A pool robot looks ahead through two openings in its round white nose. This part lines one opening and carries the distance sensor behind it.
- Datum: the nose surface at the middle of the opening; z points level and forward, y up, mm.
- Nose: a cylinder of radius 79 across the robot, its axis 71 behind the datum and 34.6 below. The wall is 3.5 thick.
- Opening: 31 x 19, corners R3, cut along z.
- Sensor: a potted block 24 x 13 x 12 with corners R1.2, put in from behind. Its face lies at z −9.2, and two lenses of 6 sit 11 apart on it.
- The lenses need a free view that widens forward.
- Sensor and part stay in for good; sun and pool water.
- Needed: 60,000 a year.

The part shows on a white nose in the sun, so it is ASA, injection moulded. Its flange, 35 x 23 and about 1 thick, follows the cylinder and covers the cut edge of the opening. A sleeve of 30.9 x 18.9 fits the opening closely and reaches back to z −15.

From behind, a seat of 24.4 x 13.4 takes the sensor up to a shoulder at z −9.2, which sets its depth without a jig. The shoulder leaves 22 x 11 open, while the two lenses span only 17 x 6. Ahead of it the walls flare by 9 degrees a side, so the view widens and the mould draws out forward. Sensor and bezel are glued in: the seat gives the glue a band 5.8 deep round the sensor, and the flange laps the nose by nearly 2 all round. The sleeve's walls round the seat are 3 thick at the sensor's ends and 2.5 above and below it. The mould parts behind the curved flange, where the line can't be seen.

CAD program (CadQuery, mm):

```python
"""Sensor bezel. Lines a nose window and carries its sensor; z points forward."""

from math import cos, radians, sin

import cadquery as cq

DRAFT = 0.6  # degrees, on ribs, bosses and bores
RIM_R = 79
EYE_ANGLE, WINDOW_W, WINDOW_H = 26, 31, 19  # nose sensors
SENSOR_W = 24
SENSOR_H = 13
SENSOR_SET = 9.2


def centred(w, h, r):
    """A rectangle with round corners."""
    return cq.Sketch().rect(w, h).vertices().fillet(r)


def prism(sketch, z, height, draft=DRAFT):
    """The sketch drawn out from the level z, its sides leaning in by the draft."""
    return cq.Workplane("XY", origin=(0, 0, z)).placeSketch(sketch).extrude(height, taper=draft)


def nose_drum(grow, half=40):
    """The shell's round nose, as a bezel sees it."""
    axle = (0, -RIM_R * sin(radians(EYE_ANGLE)), -RIM_R * cos(radians(EYE_ANGLE)))
    return cq.Workplane("YZ", origin=axle).circle(RIM_R + grow).extrude(half, both=True)


bezel = (
    prism(centred(WINDOW_W + 4, WINDOW_H + 4, r=5), -8, 16, 1)
    .cut(nose_drum(0.05))
    .union(prism(centred(WINDOW_W - 0.1, WINDOW_H - 0.1, r=3), 7, -22))
    .intersect(nose_drum(1.1))
    .cut(prism(centred(WINDOW_W - 2.4, WINDOW_H - 2.4, r=3), 7, -15, 9))
    .cut(prism(centred(SENSOR_W + 0.4, SENSOR_H + 0.4, r=1.2), -15, 15 - SENSOR_SET))
    .cut(prism(centred(SENSOR_W - 2, SENSOR_H - 2, r=1), -10, 3, 0))
)

result = bezel
```
